Four thin plates stand crosswise along the axis of a 4 mm long crawling robot. This piece sits in one corner between two of them, ties them together and keeps them square.

Taking the robot's axis and nose as datum:

- The two plates are at right angles, and their near faces lie 0.015 mm from the planes through the axis. One runs from 0 to 3.95 mm behind the nose, the other from 0.2 to 3.95 mm; past that, each has only a small spur, which needs no support.
- Both plates have wire sockets and notches in their outer edges, which reach in to 0.375 mm from the axis. These must stay open for assembly.
- A magnet of 0.5 mA m² lies elsewhere in the body, and its field must not be disturbed.
- Up to 2 mN, the robot's whole grip, may pass through either joint.
- Mass: no more than 1 mg.
- Blood at up to 37 °C.

60 a year.

A plain square bar squares the plates with two of its faces and needs no other feature. A 0.01 mm glue film on each plate puts its inner faces 0.025 mm from the axis planes. The sockets begin at 0.375 mm, so the side can be 0.35 mm and no more. I use all of it, for the widest glue faces. The length of 3.95 mm matches the longer plate without its spur.

Each joint has over 1 mm² of glue, so 2 mN stresses it to 0.002 MPa at most. Strength therefore doesn't choose the material; mass and magnetism do. Steel would weigh 3.8 mg and draw the magnet's field. Acrylic weighs 0.48 mm³ × 1.2 = 0.6 mg and isn't magnetic. I laser-cut the bar from sheet 0.35 mm thick, so one pair of faces comes from the stock and only the outline is cut. The cut width scatters, and so does the sheet's thickness, while a bar over 0.35 mm either way would reach over the notches. Spares from too thick a sheet would all be too thick, so I measure the sheet first and cut only from one that is nowhere over 0.35 mm. I cut spares for the scatter in width, each bar is measured both ways before it is glued, and any over 0.35 mm is scrapped.

The part in CadQuery (millimetres):

```python
"""Long bar.

The origin is the bar's inner corner at the nose, 0.025 mm from both planes through the robot's axis; x runs toward the tail.
"""

import cadquery as cq

BODY_LENGTH = 3.95
BAR = 0.35
length = BODY_LENGTH

result = cq.Workplane("XY").box(length, BAR, BAR, centered=False)
```
